We need the operator's panel that closes the front of a bench-top machine's base. Datum: x from the middle, y from a line 4.5 ahead of the deck's front edge (rear positive), z from the base's underside.

The deck's top is at z = 105, with a rebate 1.5 deep along its front edge, back to y = 14, and 3.4 holes at x ±84 and ±275, y 9. The base is 690 wide; its side frames start at y = 14. A bottom panel lies against z = 0 from below, with 4.5 holes at x ±150, y -58. End plates 1.5 thick close the profile inside both ends.

It carries a touch screen (bezel 168 x 106, body 127 x 93, M3 studs at ±74 and ±38 from its middle), a 22 mm emergency stop with a 38 mm head, a 22 mm start button and a 16 mm power switch. It also needs an M4 earth point. Hands hit the stop hard. Keep behind y = -90. We build 200 a year.

One folded sheet can be rim, sloping panel, lip and bottom return at once, so I use 1.5 mm steel, laser-cut and bent at 1.5 mm inside radius. Steel also takes the welded end plates and clinched fasteners.

The slope runs 73 forward and 91 down. That makes it 117 long, enough for the 106 bezel with about 5 mm spare at each end, and tilts the screen toward a seated operator. The front stays at y = -73.

The stop sits at the far left, 76 mm from the start button, so that a hand going for one doesn't meet the other. The power switch is on the right.

A 14 mm rim drops into the deck's rebate, with 3 mm holes for clinched M3 studs. The 23 mm return takes two clinch nuts for the bottom panel. The earth stud's hole lies at x = 74, where the bezel hides its head.

The part in build123d (millimetres):

```python
"""Console."""

import math
from build123d import *

DOWN = (0, 0, -1)
BOTH = (-1, 1)
CLEARANCE = {3: 3.4, 4: 4.5, 5: 5.5, 6: 6.6}
BASE_W = 690
BASE_H = 105
HALF = BASE_W / 2
SLOPE_RUN, LIP_H, RIM, RETURN = 73, 14, 14, 23
SHEET, BEND_R = 1.5, 1.5
SCREEN_AT = (0, 59)
SCREEN_CUT = (130, 96)
STOP_AT, START_AT, POWER_AT = (-298, 56), (-222, 56), (244, 59)
BUTTON_HOLE, SWITCH_HOLE = 22.3, 16.2  # IEC 60947-5-1 panel holes


def seats(way, points):
    """Places on a joint face, z toward the screws' heads."""
    return [Plane(point, z_dir=way).location for point in points]


def lifted(places, by):
    return [place * Pos(0, 0, by) for place in places]


SLOPE_ANGLE = math.degrees(math.atan2(BASE_H - LIP_H, SLOPE_RUN))
SLOPE = Pos(0, -SLOPE_RUN, LIP_H) * Rot(SLOPE_ANGLE, 0, 0)
RIM_X = (-275, -84, 84, 275)
FRONT_STUDS = seats(DOWN, [(x, RIM - 5, BASE_H) for x in RIM_X])
PANEL_FRONT_SCREWS = seats(DOWN, [(x, RETURN - SLOPE_RUN - 8, 0) for x in (-150, 150)])
SCREEN_STUDS = [(u * 74, v * 38, 0) for u in BOTH for v in BOTH]
CONSOLE_EARTH = SLOPE * Pos(*SCREEN_AT) * Pos(SCREEN_STUDS[-1][0], 0, 0)  # its head lies under the bezel


def rod(d, z0, z1, places=(Pos(),), mode=Mode.ADD):
    with Locations(*lifted(places, (z0 + z1) / 2)):
        Cylinder(d / 2, abs(z1 - z0), mode=mode)


def bore(d, z0, z1, places=(Pos(),)):
    rod(d, z0, z1, places, Mode.SUBTRACT)


def corners(sketch, points):
    return [v for v in sketch.vertices() if any(math.hypot(v.X - x, v.Y - y) < 0.01 for x, y in points)]


def inset(points, by):
    """A polyline moved to its left."""
    ways = [(Vector(*b) - Vector(*a)).normalized() for a, b in zip(points, points[1:])]
    lefts = [Vector(-w.Y, w.X) for w in ways]
    pairs = zip([lefts[0], *lefts], [*lefts, lefts[-1]])
    return [tuple(Vector(*p) + (a + b) * (by / (1 + a.dot(b))))[:2] for p, (a, b) in zip(points, pairs)]


def folded(outside, t, r):
    """The section of a bent sheet, from the corners of its outer face; it bends to the left."""
    inside = inset(outside, t)
    with BuildSketch() as section:
        Polygon(*outside, *inside[::-1], align=None)
        fillet(corners(section, outside[1:-1]), r + t)
        fillet(corners(section, inside[1:-1]), r)
    return section.sketch


CONSOLE_LINE = [(RIM, BASE_H), (0, BASE_H), (-SLOPE_RUN, LIP_H), (-SLOPE_RUN, 0), (RETURN - SLOPE_RUN, 0)]

with BuildPart() as console:
    extrude(Plane.YZ * folded(CONSOLE_LINE, SHEET, BEND_R), amount=HALF, both=True)
    with BuildSketch(Plane(SLOPE)):
        with Locations(SCREEN_AT):
            RectangleRounded(*SCREEN_CUT, 2)
    extrude(amount=-SHEET, mode=Mode.SUBTRACT)
    bore(CLEARANCE[3], 0, -SHEET, [SLOPE * Pos(*SCREEN_AT) * Pos(p) for p in SCREEN_STUDS])
    bore(BUTTON_HOLE, 0, -SHEET, [SLOPE * Pos(*STOP_AT), SLOPE * Pos(*START_AT)])
    bore(SWITCH_HOLE, 0, -SHEET, [SLOPE * Pos(*POWER_AT)])
    bore(3, 0, SHEET, FRONT_STUDS)
    bore(4, 0, -SHEET, [CONSOLE_EARTH])
    bore(5.4, 0, -SHEET, PANEL_FRONT_SCREWS)

result = console.part
```
